- Closes the front half of a round robot base and lets its sensors look out. 1,000 a year, seen by guests, wiped daily.
- Datum: robot centre, y rearward, heights from the floor.
- Sits between a light ring of radius 242.5, top at 95.5, and a black band from 298 up, radius 239.7. The band's lip, radius 236.5, hangs inside the cover's top.
- Meets a matching rear cover at y = 0; the two edges must stay in line.
- A lidar, 76 across, stands at (0, -190) from 182 to 223. Its upper half needs a free view to 30 degrees behind sideways on both sides. The cover goes on from the front after the lidar.
- A camera window, 115.6 x 31.6 with round ends and 1.7 thick, is centred at 260 and bonded in with 0.1 mm tape.
- Upright brackets face forward at (±84, -120) and (±195, -57), with M4 screws from behind at 208.5.
- Lidar and brackets stand on a steel deck of radius 229, from 178 to 182, which the cover must clear.
- Must stay on under a 100 N push.

Slot, window seat, bosses and edge guides all have to come with this skin, so I mould it in ABS. It is a half drum of radius 240 with a 3 mm wall, from 96 to 298 mm high, drawn straight forward.

The lidar's slot is 41 mm high at the face and narrows inward by 1.5 degrees a side, so the tool needs no slide for it. Its back wall slopes rearward at 30 degrees to give the view. A notch, open to the rear with 1.2 mm round the lidar, lets the cover slide on.

Four bosses stand on the rear of that back wall. Their 5 mm holes for M4 heat-set inserts are blind, so no screw shows in the slot. Two tongues on each side reach 10 mm past the seam and line up the rear cover. The window lies in a 1.8 mm recess, on a 2.5 mm ledge.

The model, in CadQuery:

```python
"""Front base cover."""

from math import radians, tan
import cadquery as cq

WALL = 3
SEAM = 0.2  # half the gap between front and rear covers
BASE_R = 240
COVER_Z = 96
BAND_Z = 298
SLOT_Z, SLOT_H, SLOT_DRAFT = 208.5, 41, 1.5
SLOT_BACK = ((30, -171), (260, -40))  # the lidar slot's back wall, in plan
LIDAR_Y, LIDAR_D, LIDAR_H = -190, 76, 41
LOWER_WINDOW_Z, LOWER_WINDOW = 260, (116, 32)
PANE, LEDGE = 1.8, 2.5  # a window's seat
DECK_Z = 178
DECK_T = 4
DECK_TOP = DECK_Z + DECK_T
INSERT_HOLE = 5  # M4 heat-set insert
COVER_BOSSES = [(s * x, y) for x, y in ((84, -120), (195, -57)) for s in (-1, 1)]


def across(y):
    """The upright plane at y, sketched in x and z; it faces the front."""
    return cq.Workplane("XZ", origin=(0, y, 0))


def both_sides(points):
    """A closed outline from its right half."""
    return [*points, *[(-x, y) for x, y in reversed(points)]]


def peg(at, along, d, length, draft=1):
    """A boss or core pin that is d across at its start and widens by the draft."""
    cone = cq.Solid.makeCone(d / 2, d / 2 + length * tan(radians(draft)), length, cq.Vector(*at), cq.Vector(*along))
    return cq.Workplane(obj=cone)


def prism(plane, points, length):
    return plane.polyline(points).close().extrude(length)


def window(z, size, grow=0):
    """A round-ended sensor window, as a bar through the front."""
    return across(-200).center(0, z).slot2D(size[0] + 2 * grow, size[1] + 2 * grow).extrude(60)


def tongues(x, z, reach):
    """A rib inside each side of a front cover, reaching past the seam to line up the rear cover; x is the inner wall, into which it runs out."""
    plan = [(x - 7, 10), (x - 2, 10), (x - 0.4, 6), (x - 0.4, -2), (x + 1, -2), (x + 1, -reach), (x - 7 - reach / 60, -reach)]
    root = 0.9 + reach / 100
    taper = prism(
        cq.Workplane("YZ", origin=(-300, 0, 0)),
        [(12, z - 0.8), (12, z + 0.8), (-reach, z + root), (-reach, z - root)],
        600,
    )
    return [
        prism(cq.Workplane("XY", origin=(0, 0, z - 3)), [(s * u, v) for u, v in plan], 6).intersect(taper)
        for s in (-1, 1)
    ]


def drum(inset=0):
    return cq.Workplane("XY").circle(BASE_R - inset).extrude(400)


def lidar_slot(grow=0):
    (x0, y0), (x1, y1) = SLOT_BACK
    back = 1.15 * grow

    def half(y):
        return SLOT_H / 2 + grow - (y + BASE_R) * tan(radians(SLOT_DRAFT))

    side = [(-310, SLOT_Z - half(-310)), (0, SLOT_Z - half(0)), (0, SLOT_Z + half(0)), (-310, SLOT_Z + half(-310))]
    return (
        prism(cq.Workplane("XY"), both_sides([(x0, y0 + back), (x1, y1 + back), (x1, -300)]), 400)
        .intersect(prism(cq.Workplane("YZ", origin=(-300, 0, 0)), side, 600))
        .edges()
        .filter(lambda e: e.Center().y > -200 and abs(e.Center().x) < x1 - 1 and abs(e.Center().z - SLOT_Z) > 5)
        .fillet(8 + grow)
    )


def lidar_notch():
    """Open to the rear, so that the cover slides on past the lidar."""
    r = LIDAR_D / 2 + 1.2
    return (
        cq.Workplane("XY", origin=(0, 0, DECK_TOP + 1))
        .moveTo(-r, LIDAR_Y)
        .threePointArc((0, LIDAR_Y - r), (r, LIDAR_Y))
        .lineTo(r + 1.5, LIDAR_Y + 50)
        .lineTo(-r - 1.5, LIDAR_Y + 50)
        .close()
        .extrude(LIDAR_H + 0.5)
    )


ribs = [rib.intersect(drum(WALL / 2)) for z in (130, 265) for rib in tongues(BASE_R - WALL, z, 70)]

room = drum(WALL).cut(lidar_slot(WALL))
for x, y in COVER_BOSSES:
    room = room.cut(peg((x, y, SLOT_Z), (0, -1, 0), 9.5, 25))
for rib in ribs:
    room = room.cut(rib)

cover = (
    cq.Workplane("XY", origin=(0, 0, COVER_Z))
    .circle(BASE_R)
    .extrude(BAND_Z - COVER_Z)
    .rotate((0, 0, 0), (0, 0, 1), 90)
    .intersect(across(-SEAM).rect(600, 800).extrude(300))
    .cut(lidar_slot())
)
front = max(cover.faces("%CYLINDER").vals(), key=lambda f: f.Area())
cover = cover.newObject(front.innerWires()[0].Edges()).fillet(4.5)
cover = cover.cut(room)
for rib in ribs:
    cover = cover.union(rib)
cover = (
    cover.cut(lidar_notch())
    .cut(window(LOWER_WINDOW_Z, LOWER_WINDOW).cut(drum(PANE)))
    .cut(window(LOWER_WINDOW_Z, LOWER_WINDOW, -LEDGE))
)
for x, y in COVER_BOSSES:
    cover = cover.cut(peg((x, y, SLOT_Z), (0, -1, 0), INSERT_HOLE, 25, -0.5).cut(lidar_slot(WALL - 0.4)))

result = cover
```
